- A removable hatch in a drone's nose gives access to a computer and a modem. This part holds the hatch and its seal in the skin.
- The skin is 1.2 mm formed ASA, doubly curved; its shape is supplied. The opening is 300 mm wide and 158 mm long at the middle, with a bowed front edge and 12 mm corners.
- The hatch is 1.8 mm thick and must lie flush.
- Its eight M3 screws, from the middle of the opening's rear edge (across, forward, height over the first pair): (±45, 15, 0), (±135, 15, -2.5), (±110, 101, -16), (±45, 137, -18.5). Round each, the hatch has a 9 mm boss that reaches 5 mm below these points. The screws pass the hatch inside the ring of tape, so a nylon washer under each head keeps the rain out there.
- Seal: foam tape, 5 mm wide and 3 mm thick when free.
- Rain outside, dry inside. The hatch is opened often.
- 100 a year.

The frame has to follow a doubly curved skin and carry eight bosses at different heights. At 100 a year that suits sintered PA12, which needs no tool.

A flange 1.2 mm thick reaches 8 mm outside the opening and is bonded under the skin, with 0.2 mm for glue. Inside the opening the frame steps down to a ledge, 8 mm wide and 2 mm thick. It lies 3.8 mm below the outer surface: 1.8 for the hatch and 2 for the tape, which is squeezed by a third.

The screws must not decide that squeeze. Each hatch boss therefore lands on the floor of a 9.8 mm recess, and tightening further presses plastic on plastic. Below each recess a 4 mm hole takes a melted-in M3 insert, as threads cut in nylon would wear with frequent opening. The ledge widens round the screws; elsewhere the way in stays 284 mm wide.

The model, in build123d:

```python
"""Hatch frame.

The origin is the drone's, on the ground under its middle, with the nose toward -y. The middle of the opening's rear edge lies at
x = 0, y = -228, and the first pair of screws at z = 323.
"""

import functools
from collections import defaultdict
from build123d import *

MOTOR_CIRCLE = 575
SEAM = 284  # height of the chine, where the two shells meet
BELLY = 165
WALL = 1.2
BOND = 0.2  # glue line
LAP_GAP = 0.5
BODY = [
    (0, -405, 298, 306, None, 205),
    (64, -397, 298, 305, None, 205),
    (128, -362, 299, 305, None, 205),
    (166, -317, 303, 312, 318, 205),
    (196, -262, 306, 319, 326, 212),
    (218, -196, 307, 326, 335, 215),
    (235, -128, 307, 334, 343, 215),
    (243, -35, 307, 340, 350, 215),
    (244, 50, 307, 340, 351, 215),
    (242, 114, 307, 335, 348, 215),
    (222, 182, 306, 326, 340, 215),
    (182, 238, 303, 317, 330, 215),
    (134, 284, 300, 312, None, 215),  # tail
    (70, 319, 300, 313, None, 215),
    (0, 330, 300, 314, None, 215),
]
SHOULDER_IN, HAUNCH_IN, BILGE_IN, FLOOR_IN = 0.985, 0.9, 0.96, 0.87  # these lines in plan, as shares of the chine
ARM_DRAFT = 0.15
ARM_TIP = [(-21, -20, 20, 297, 274), (2, -26, 26, 297, 270), (26, -24, 24, 297, 266), (70, -25, 25, 299, 263), (115, -27, 27, 301, 259),
           (160, -29, 29, 302, 253)]
FRONT_ARM = ARM_TIP + [(190, -36, 32, 303, 232)]
SIDE_ARM = ARM_TIP + [(230, -31, 31, 303, 244), (292, -36, 51, 304, 230)]
REAR_ARM = ARM_TIP + [(215, -32, 25, 302, 246), (265, -54, 19, 303, 234)]
FRONT_SWEEP, REAR_SWEEP = 21, 5  # angles of the arm tips to the fore-and-aft line
ROTORS = {
    "right": (0, 180, 91),
    "rear right": (60, 270 - REAR_SWEEP, 154),
    "rear left": (120, 270 + REAR_SWEEP, 34),
    "left": (180, 0, 93),
    "front left": (240, 90 - FRONT_SWEEP, 150),
    "front right": (300, 90 + FRONT_SWEEP, 35),
}
ARMS = [("front right", FRONT_ARM, 3), ("right", SIDE_ARM, 6), ("rear right", REAR_ARM, 9)]  # with the body row at which each root begins
HATCH_W, HATCH_BACK, HATCH_CORNER, HATCH_FRONT, HATCH_R = 300, -228, -305, -386, 12
HATCH_T = 1.8
GASKET_T = 2
LEDGE_T = 2
LEDGE_W = 8
HATCH_SCREWS = [(side * x, y, z) for x, y, z in ((135, -243, 320.5), (45, -243, 323), (110, -329, 307), (45, -365, 304.5)) for side in (1, -1)]
HATCH_BOSS_D = 9
HATCH_BOSS_H = 5
INSERT_D = 4
UP = (Align.CENTER, Align.CENTER, Align.MIN)
DOWN = (Align.CENTER, Align.CENTER, Align.MAX)
CUT = Mode.SUBTRACT


def point(place, *at):
    return tuple((place * Pos(*at)).position)


def tip(name):
    """An arm's frame: origin under its motor, x along the arm toward the body."""
    bearing, heading, _ = ROTORS[name]
    return Rot(0, 0, bearing) * Pos(MOTOR_CIRCLE, 0, 0) * Rot(0, 0, heading - bearing)


def bridge(a, b):
    return [(a[k], a[k + 1], b[k + 1], b[k]) for k in range(len(a) - 1)]


def cage(side):
    """The control net of the upper (1) or lower (-1) skin: the body's rows, with the six arms' rows bridged into its flank."""
    up = side > 0
    chine = [(x, y, SEAM) for x, y, *_ in BODY]
    shoulder = [(x * SHOULDER_IN, y * SHOULDER_IN, high) if up else (x * BILGE_IN, y * BILGE_IN, low) for x, y, high, _, _, low in BODY]
    haunch = [(x * HAUNCH_IN, y * HAUNCH_IN, high) if up else (x * FLOOR_IN, y * FLOOR_IN, BELLY) for x, y, _, high, _, _ in BODY]
    roof = [[(x * f, y * 0.95, z + (row[4] - z) * (1 - f ** 3) * up) for f in (0, 0.55)] + [(x, y, z)] for (x, y, z), row in zip(haunch[3:-3], BODY[3:-3])]
    roof = [haunch[:3], *roof, haunch[:-4:-1]]
    roots = [k + step for *_, k in ARMS for step in (0, 1)]
    quads = [q for k, q in enumerate(bridge(chine, shoulder)) if k not in roots] + bridge(shoulder, haunch)
    quads += [q for a, b in zip(roof, roof[1:]) for q in bridge(a, b)]
    for name, rows, k in ARMS:
        arches = []
        for s, y0, y1, top, bottom in rows:
            z = top if up else bottom
            lean = ARM_DRAFT * abs(z - SEAM)
            arches.append([point(tip(name), s, y, h) for y, h in ((y1, SEAM), (y1 - lean, z), ((y0 + y1) / 2, z), (y0 + lean, z), (y0, SEAM))])
        arches.append([chine[k], *shoulder[k:k + 3], chine[k + 2]])
        end, first = point(tip(name), rows[0][0] - 6, 0, SEAM), arches[0]
        quads += [(*first[2::-1], end), (*first[:1:-1], end)] + [q for a, b in zip(arches, arches[1:]) for q in bridge(a, b)]
    quads += [tuple((-x, y, z) for x, y, z in q[::-1]) for q in quads]
    return [q[::side] for q in quads]


@functools.cache
def surface(side, depth):
    """The smooth surface that the control net spans, one bicubic patch to a mesh, lying depth under the paint."""
    corners = [q[k:] + q[:k] for q in cage(side) for k in range(4)]
    fans = defaultdict(list)
    for corner in corners:
        fans[corner[0]].append(corner)

    def mean(vectors):
        return sum(vectors, Vector()) / len(vectors)

    at = {}
    for v, fan in fans.items():
        out = mean([(Vector(a) - Vector(v)).cross(Vector(b) - Vector(v)).normalized() for _, a, _, b in fan])
        out = Vector(out.X, out.Y, 0) if v[2] == SEAM else out
        flare = WALL + LAP_GAP if side > 0 and v[2] == SEAM else 0
        at[v] = Vector(v) - out * (depth - flare) / out.length ** 1.5
    inner = {}
    for v, a, far, b in corners:
        n = 4 if v[2] == SEAM else len(fans[v])
        inner[v, a, b] = (at[v] * n + (at[a] + at[b]) * 2 + at[far]) / (n + 5)

    def along(v, w):
        near = [inner[v, a, b] for _, a, _, b in fans[v] if w in (a, b)]
        return mean(near) if len(near) == 2 else (at[v] * 2 + at[w]) / 3

    def knot(v):
        if v[2] == SEAM:
            return mean([along(v, w) for _, a, _, b in fans[v] for w in (a, b) if w[2] == SEAM])
        return mean([inner[v, a, b] for _, a, _, b in fans[v]])

    return Shell([Face.make_bezier_surface([
        [knot(a), along(a, d), along(d, a), knot(d)],
        [along(a, b), inner[a, b, d], inner[d, a, c], along(d, c)],
        [along(b, a), inner[b, c, a], inner[c, d, b], along(c, d)],
        [knot(b), along(b, c), along(c, b), knot(c)]]) for a, b, c, d in corners[::4]])


def chine_edges(side, depth):
    return [e for e in surface(side, depth).edges() if abs((e @ 0.5).Z - SEAM) < 1e-6]


@functools.cache
def layer(side, outer, inner=None):
    """What lies between two depths under the skin; without the second, all that lies deeper than the first."""
    depths = [outer] if inner is None else [outer, inner]
    rims = [Wire(chine_edges(side, depth)) for depth in depths]
    return Solid(Shell([*(f for depth in depths for f in surface(side, depth).faces()), Face(rims[0], rims[1:])]))


def column(sketch):
    """A sketch drawn up through the whole height of the body."""
    return Solid.extrude(sketch.face(), (0, 0, 2 * SEAM))


def hatch_outline(grow=0):
    with BuildSketch() as outline:
        with BuildLine():
            Polyline((HATCH_W / 2, HATCH_CORNER), (HATCH_W / 2, HATCH_BACK), (-HATCH_W / 2, HATCH_BACK), (-HATCH_W / 2, HATCH_CORNER))
            ThreePointArc((-HATCH_W / 2, HATCH_CORNER), (0, HATCH_FRONT), (HATCH_W / 2, HATCH_CORNER))
        make_face()
        fillet(outline.vertices(), HATCH_R)
    return Sketch([Face(outline.face().outer_wire().offset_2d(grow))]) if grow else outline.sketch


ledge = HATCH_T + GASKET_T
with BuildSketch() as way_in:
    add(hatch_outline(-LEDGE_W))
    with Locations([at[:2] for at in HATCH_SCREWS]):
        Circle(HATCH_BOSS_D, mode=CUT)
with BuildPart() as frame:
    add(layer(1, WALL + BOND, ledge + LEDGE_T))
    add(column(hatch_outline(LEDGE_W)), mode=Mode.INTERSECT)
    add(column(hatch_outline(2 * LEDGE_W) - hatch_outline(LEDGE_T)) & layer(1, 2 * WALL + BOND), mode=CUT)  # the flange that is bonded under the skin
    add(column(hatch_outline()) & layer(1, 0, ledge), mode=CUT)
    add(column(way_in), mode=CUT)
    with Locations([(x, y, z - HATCH_BOSS_H + 0.5) for x, y, z in HATCH_SCREWS]):
        Cylinder(HATCH_BOSS_D / 2 + 1.8, 8.5, align=DOWN)
    with Locations([(x, y, z - HATCH_BOSS_H) for x, y, z in HATCH_SCREWS]):
        Cylinder(HATCH_BOSS_D / 2 + 0.4, HATCH_BOSS_H, align=UP, mode=CUT)
        Cylinder(INSERT_D / 2, 6.6, align=DOWN, mode=CUT)

result = frame.part
```
